Design the pocket that a fork truck's tine enters to lift a 750 kg robot. Each robot has four, two in line on each side, so we need 1,200 a year.

Each pocket stands on a steel bar 396 long, 90 wide and 20 thick. Take the middle of the bar's top face as datum. The tine runs parallel to the bar, with its centre 52 mm outboard of the datum. It is up to 150 wide and 60 high. Three M12 x 35 cap screws hold the bar down, at the middle and 70 mm to each side, 4 to 16 mm inboard of the datum. Their heads stand 12 mm above the bar, under the tine.

Centre the pocket 172 mm along the bar. Keep it between 100 and 240 mm along, where screws and floor anchors need spanner room. The robot's side wall is 49 mm inboard of the datum.

At worst two pockets carry the whole robot, 3.7 kN each, upward on the roof. The robot works indoors among coolant splash.

A closed box guides the tine on all four sides, and hollow section is sold in that shape, so the only cut is a saw cut. I take 200 x 100 x 8 mm section in S235, which welds straight to the bar. It opens 184 x 84 mm, leaving 34 mm sideways and 24 mm in height round the largest tine.

The pocket's floor is only 8 mm above the bar, and the screw heads stand 12 mm above it, so a tine that slides in along the floor would strike them. I therefore ask the bar's designer for counterbores 20 mm across and 6 mm deep in its three screw holes, with screws 30 mm long, which still reach 16 mm into the robot. The heads then lie 2 mm below the pocket's floor.

A length of 94 mm fits between the screws and the anchors. The inner side reaches 48 mm inboard, 1 mm short of the robot's wall. The section may be 2 mm over its width, and if it were centred, half of that would use up the gap. So the welding jig locates it by this side and leaves the excess outboard.

The outer wall hangs 103 mm beyond the bar's edge. If it takes half the load, the floor of the pocket bends with 1.85 kN x 103 mm = 190 N m. It rests on the bar over only 73 mm of its length, so its section modulus there is 73 x 8² / 6 = 779 mm³. Alone it would bear 245 MPa, just over the steel's 235. The roof and walls take part of that, which a test lift must prove. Paint follows welding.

The model, in CadQuery:

```python
"""Fork pocket. The origin is its own middle: 172 mm along the bar, 52 outboard and 50 above the datum. x runs along the bar, z up."""

import cadquery as cq

POCKET, POCKET_WALL, POCKET_CORNER = (94, 200, 100), 8, 12  # hollow section to EN 10210; the welding jig locates it by its inner side, y = -100

length, width, height = POCKET
pocket = (
    cq.Workplane("XY")
    .box(length, width, height)
    .edges("|X")
    .fillet(POCKET_CORNER)
)
bore = (
    cq.Workplane("XY")
    .box(2 * length, width - 2 * POCKET_WALL, height - 2 * POCKET_WALL)
    .edges("|X")
    .fillet(POCKET_CORNER - POCKET_WALL)
)

result = pocket.cut(bore)
```
